This case joins a stepper motor to an output housing and holds the ring gear between them; its rear face is the datum. There the motor sits with M4 screws on a 47.14 mm square, and a 52 mm centring disc lies from 0.2 to 4 mm. The ring gear, 52 mm outside and 42 mm inside, follows from 4 to 31 mm, with half-round grooves at 45° and 225° for two 4 mm dowels, 10 mm long; at 37 mm comes the housing, with a 42 mm spigot 2.5 mm long, M5 screws at (±23.6, 23.6), (-23.6, -23.6) and (25, -25), and a 3 mm dowel at (15, -25). It must hold 9.4 N m from the ring and 200 N pressing sideways 46 mm behind the datum, on a 60 mm frame in dry indoor air, 300 times a year.

Motor, ring and housing must share one axis, so the 52 and 42 mm bores are cut in one set-up. At 300 a year I mill the case from a block of 6061-T6 and anodise it, with the fits masked.

It is 59 mm square, just inside the frame, which leaves 3.5 mm of wall beside the ring and solid corners for the screws. The step between the bores stops the ring at 31 mm.

Retaining compound holds the ring, but the two dowels, each half in the ring and half in the case, can take its torque alone: 9.4 / (2 × 0.026) = 181 N each, or 4.5 MPa in shear. Their holes are reamed from the rear, 14 mm deep.

The M5 threads are 15.5 mm deep from the front and the M4 threads 10.5 mm from the rear; with their drill points, about 5 mm stays solid between them.

CAD program (FreeCAD, mm):

```python
"""Gear case."""

import math
import FreeCAD as App
import Part
from FreeCAD import Vector

SCREW_SQUARE = 47.14  # NEMA 23 hole pattern
LEAD_IN = 0.5
PITCH = {2: 0.4, 3: 0.5, 4: 0.7, 5: 0.8}
TIGHT = 0.02
REAM_STOCK, REAM_RUN_ON, DRILL_POINT = 0.2, 1, math.tan(math.radians(20))
DOWEL_D = 3
DOWEL_L = 8
HOUSING_DOWEL = (15, -25)  # it clocks the housing on the case
OFFSET_SCREW = (25, -25)  # this housing screw stands further out, where a straight driver passes the housing's mounting ear
SPIGOT_D = 42
CASE_W, CASE_L, CASE_CORNER = 59, 37, 3
CASE_FRONT_TAP, CASE_REAR_TAP = 15.5, 10.5
GEAR_RING_D = 52
GEAR_RING_L = 27
ROUND_KEY_D = 4
ROUND_KEY_L = 10
ROUND_KEY_TURN = 45
ADAPTER_ROOM = 4
SCREW_RADIUS = SCREW_SQUARE / math.sqrt(2)


def polar(radius, degrees):
    return radius * math.cos(math.radians(degrees)), radius * math.sin(math.radians(degrees))


def around(radius, count, start=0):
    return [polar(radius, start + 360 * k / count) for k in range(count)]


CORNERS = around(SCREW_RADIUS, 4, 45)
FLANGE_SCREWS = [*CORNERS[:3], OFFSET_SCREW]


def blind_hole(d, depth, drill, drill_depth):
    """A tapped or reamed hole that runs down from z = 0, with the drill's run-on and point below it."""
    point = drill / 2 * DRILL_POINT
    hole = Part.makeCylinder(d / 2, depth, Vector(0, 0, -depth))
    run_on = Part.makeCylinder(drill / 2, drill_depth - depth, Vector(0, 0, -drill_depth))
    tip = Part.makeCone(0, drill / 2, point, Vector(0, 0, -drill_depth - point))
    return hole.multiFuse([run_on, tip]).removeSplitter()


def tapped_hole(size, depth):
    return blind_hole(size, depth, size - PITCH[size], depth + 3 * PITCH[size])


def reamed_hole(d, depth):
    return blind_hole(d, depth, round(d - REAM_STOCK, 1), depth + REAM_RUN_ON)


def from_front(hole, points):
    """Copies of a hole that run down from the front face."""
    return [hole.translated(Vector(x, y, CASE_L)) for x, y in points]


def from_rear(hole, points):
    """Copies of a hole that run up from the rear face."""
    turned = hole.rotated(Vector(0, 0, 0), Vector(1, 0, 0), 180)
    return [turned.translated(Vector(x, y, 0)) for x, y in points]


case = Part.makeBox(CASE_W, CASE_W, CASE_L, Vector(-CASE_W / 2, -CASE_W / 2, 0))
case = case.makeFillet(CASE_CORNER, [e for e in case.Edges if abs(e.CenterOfMass.z - CASE_L / 2) < 0.01])

ring, spigot, floor = GEAR_RING_D / 2, SPIGOT_D / 2, ADAPTER_ROOM + GEAR_RING_L
bore = Part.makeCone(ring + LEAD_IN, ring, LEAD_IN).multiFuse([
    Part.makeCylinder(ring, floor - LEAD_IN, Vector(0, 0, LEAD_IN)),
    Part.makeCylinder(spigot, CASE_L - LEAD_IN - floor, Vector(0, 0, floor)),
    Part.makeCone(spigot, spigot + LEAD_IN, LEAD_IN, Vector(0, 0, CASE_L - LEAD_IN)),
]).removeSplitter()
case = case.cut(bore)

holes = [
    *from_rear(reamed_hole(ROUND_KEY_D, ADAPTER_ROOM + ROUND_KEY_L), around(ring, 2, ROUND_KEY_TURN)),
    *from_front(tapped_hole(5, CASE_FRONT_TAP), FLANGE_SCREWS),
    *from_rear(tapped_hole(4, CASE_REAR_TAP), CORNERS),
    *from_front(reamed_hole(DOWEL_D - TIGHT, DOWEL_L / 2), [HOUSING_DOWEL]),
]
for hole in holes:
    case = case.cut(hole)

result = case.removeSplitter()
Part.show(result)
```
